A camera mast is a tube that slides down into a larger one. Its leads end in a socket at the tube's lower end, and this part holds that socket. One is needed.

Datum: the tube's lower end, on its axis.
- Mast tube: 34 mm outside, 31 mm inside, aluminium.
- The outer tube has a bore of 34.4 mm. Nothing may catch on it when the mast is pulled out.
- Socket: M16 x 1.5 thread, 8 mm long, entered from below. Its hexagon, 18 mm across flats, bears on the underside.
- A cord is plugged in from below by hand. Allow for a 50 N pull.
- Rain gets in through the cable holes higher up and must not stand on the socket.

Everything here but the drain is round and on one axis, so I turn it from 6061-T6 bar, in two set-ups, and then drill the drain. A plug 30.6 mm in diameter and 5 mm long goes up into the 31 mm tube with 0.2 mm all round for adhesive. Its bonded area is about 480 mm², so a 50 N pull means about 0.1 MPa. Screws would add heads that could catch on the outer tube.

Below it a 2 mm flange stops against the tube's end. At 33.6 mm it is smaller than the tube and passes the outer bore with 0.4 mm to spare all round.

Flange and plug together are 7 mm thick, so they hold 7 mm of the socket's 8 mm thread. A 3 mm drain runs through, 12 mm off the axis. There it just clears the corners of the socket's hexagon, which reach 10.4 mm, so the socket does not cover it.

The rain sets the plug's length. A 7 mm plug would hold the whole thread, but the thread would end 1 mm below the plug's top, where the drain starts, and that ring would fill with water. With 5 mm the socket stands 1 mm above the drain's mouth.

CAD program (CadQuery, mm):

```python
"""Mast foot."""

import cadquery as cq

LEAD = 0.4  # chamfers of turned edges
UPPER_D = 34
UPPER_WALL = 1.5
TUBE_PLAY = 0.4  # on the diameter, wherever drawn tube slides or is plugged
FOOT_FLANGE = 2
FOOT_DEEP = 5  # the socket's 8 mm thread ends 1 mm above the plug, so rain runs off it to the drain

CAP_PLUG = UPPER_D - 2 * UPPER_WALL - TUBE_PLAY


def make_mast_foot():
    flange = (
        cq.Workplane("XY", origin=(0, 0, -FOOT_FLANGE))
        .circle((UPPER_D - TUBE_PLAY) / 2)
        .extrude(FOOT_FLANGE)
        .edges("%CIRCLE")
        .chamfer(LEAD)
    )
    plug = (
        cq.Workplane("XY")
        .circle(CAP_PLUG / 2)
        .extrude(FOOT_DEEP)
        .faces(">Z")
        .edges()
        .chamfer(LEAD)
    )
    # The harness socket's M16 x 1.5, and a drain.
    return (
        flange.union(plug)
        .faces(">Z")
        .workplane(origin=(0, 0, FOOT_DEEP))
        .hole(16)
        .pushPoints([(0, 12)])
        .hole(3)
    )


result = make_mast_foot()
```
